- Job: gives an M8 screw a thread beside a tube of a welded bench frame. The screws hold down a deck, a shelf or an earth lug.
- Tube: mild steel, 40 mm wide, 80 mm high, 4 mm wall, outer corners of 5 mm radius. The pad stays on its side for good, level with the tube's top.
- Screw: upright, from above, its axis 15 mm from the tube's side. It reaches 8 to 11 mm below the tube's top.
- Load: up to 600 N of pull per screw, from an arm that puts 300 Nm into the deck over two pairs of screws 260 mm apart.
- Indoors, with leather dust.
- 840 a year.

The tube's own 4 mm wall would hold only three turns of an M8 thread, so the thread needs a block of its own. Mild steel welds readily to the tube. The outline is laser cut from 12 mm plate, then the hole is drilled and tapped in a jig.

12 mm takes the longest screw, which reaches 11 mm down. A 30 mm square puts the thread in its middle when one side lies on the tube, with 11 mm of metal all round. The tube's rounded corner leaves a natural groove for the weld along the top, and 7 mm of the pad still touches the flat side.

The touching faces themselves are not joined, and the pad's rounded corners leave 24 mm of straight edge to weld. The screw's pull opens the joint at the bottom, so a weld along the top alone won't do: with a throat of 3 mm, 600 N x 15 mm would bend it to 9,000 / 36 = 250 MPa, above the 235 MPa at which this steel yields. A second weld with the same throat must run along the pad's underside. The two are at least 7 mm apart and take 9,000 / 7 = 1,290 N each, or 1,290 / (24 x 3) = 18 MPa, which is little for this steel. The corners are rounded to 3 mm.

The model, in CadQuery:

```python
"""Bolt pad. The origin is the middle of its underside; its upper face, at z = 12, is level with the tube's top."""

import cadquery as cq

BOLT_PAD, BOLT_PAD_T = 30, 12  # welded beside the tubes, whose walls are too thin for a thread


def bolt_pad():
    return (
        cq.Workplane("XY")
        .box(BOLT_PAD, BOLT_PAD, BOLT_PAD_T, centered=(True, True, False))
        .edges("|Z")
        .fillet(3)
        .faces(">Z")
        .workplane(origin=(0, 0, BOLT_PAD_T))
        .hole(8)
    )


result = bolt_pad()
```
